This is the fixed pole of the short-circuit trip in a miniature circuit breaker: it attracts a 4.4 mm steel plunger, stops it, supports its return spring and lets a plastic striker of at most 1.8 mm diameter pass through to the trip lever. All heights are taken downward from the underside of the yoke's upper plate, which is 1 mm thick with a 3.5 mm hole: the surrounding plastic tube has a 4.76 mm bore over the first 6 mm, the coil lies between 0.55 and 12.5 mm, and the plunger's face rises from 10.5 mm to its stop at 6 mm. The spring has a 2.8 mm outside diameter and 12 turns of 0.3 mm wire including the closed ends, and must be 9 mm long at rest to give 1.4 N; with three poles per breaker and 100,000 breakers a year, 300,000 are needed.

Plunger, spring and striker all meet this part on one axis, so it is a round steel piece with every step open to one end or the other. That suits cold heading in C10C, with the bore pierced and zinc plating afterwards.

The 4.8 mm body is 0.04 mm larger than the tube's bore and holds by that press fit. A 3.4 mm neck, 1.2 mm long, centres it in the yoke's hole, and the shoulder takes the plunger's blow against the yoke.

The spring sits in a cup 3 mm wide and 4.5 mm deep. Fully closed it needs 12 x 0.3 = 3.6 mm, so it disappears into the cup and the plunger can land on steel. The cup's floor lies 1.5 mm below the yoke, which gives the spring its 9 mm at rest.

A 1.9 mm bore clears the striker and leaves a 0.55 mm ledge under the spring. The body's 6 mm length puts the whole working gap inside the coil.

The part in CadQuery (millimetres):

```python
"""Core."""

import cadquery as cq

CORE_D, CORE_L, CORE_NECK, CORE_CUP, CORE_BORE = 4.8, 6, 3.4, (3, 4.5), 1.9

CORE = [(CORE_BORE / 2, 1.2), (CORE_NECK / 2, 1.2), (CORE_NECK / 2, 0), (CORE_D / 2, 0), (CORE_D / 2, -CORE_L), (CORE_CUP[0] / 2, -CORE_L),
        (CORE_CUP[0] / 2, CORE_CUP[1] - CORE_L), (CORE_BORE / 2, CORE_CUP[1] - CORE_L)]

result = cq.Workplane("XZ").polyline(CORE).close().revolve(360, (0, 0), (0, 1))
```
